- Purpose: spreads the force of six screws over the boss of a thin steel gear cup and holds it to the output shaft.
- Datum: the cup's inner face.
- The cup's boss is 17 mm across. Outside it the metal thins to 0.25 mm and flexes all the time.
- Six M2.5 screws on a 12.5 mm circle, heads 4.5 mm, 2400 N each.
- Two 2 mm dowels on the same circle, midway between screws, end 0.1 mm below the datum and must not work out.
- The shaft's 7 mm pilot stands 1.5 mm through the cup.
- A turning hub, 15 mm across, begins 5.8 mm from the datum. The six screw heads are 2.5 mm high and must clear it.
- Runs in grease.

Each head presses 2400 N on about 10 mm², or 235 MPa, so the ring is alloy steel. At 2 mm thick, with the heads on top, it leaves 1.3 mm to the turning hub.

The screw heads reach out to 17.0 mm diameter, and I make the ring 17.6 mm to support them fully. That would press on the flexing diaphragm, so the corner facing the cup has a 0.3 mm chamfer. Contact then ends at 17.0 mm, the edge of the boss.

There are six 2.7 mm screw holes and none for the dowels, so the plain face shuts them in. The 7.1 mm bore clears the pilot, since the screws only need the ring roughly centred.

It is turned and parted off bar, drilled in a jig, and ground flat on the parted side so that all six screws load the boss evenly.

CAD program (CadQuery, mm):

```python
"""Clamp ring."""

import cadquery as cq

EDGE = 0.3  # lead-in and edge chamfer
CLEARANCE = {2: 2.2, 2.5: 2.7, 4: 4.5}  # ISO 273 holes
BOSS_BEARING = (17, 30, 7, 21.2)  # 6903
BOSS_D = BOSS_BEARING[0]
CUP_PILOT_D = 7
CUP_PCD = 12.5
CUP_SCREW = 2.5
CUP_SCREWS = 6
CLAMP_T = 2

ring = (
    cq.Workplane("XY")
    .circle((BOSS_D + 0.6) / 2)
    .extrude(-CLAMP_T)
    .faces(">Z")
    .edges()
    .chamfer(EDGE)  # the chamfer faces the diaphragm
    .faces(">Z")
    .workplane(origin=(0, 0, 0))
    .hole(CUP_PILOT_D + 0.1)
    .polarArray(CUP_PCD / 2, 0, 360, CUP_SCREWS)
    .hole(CLEARANCE[CUP_SCREW])
)

result = ring
```
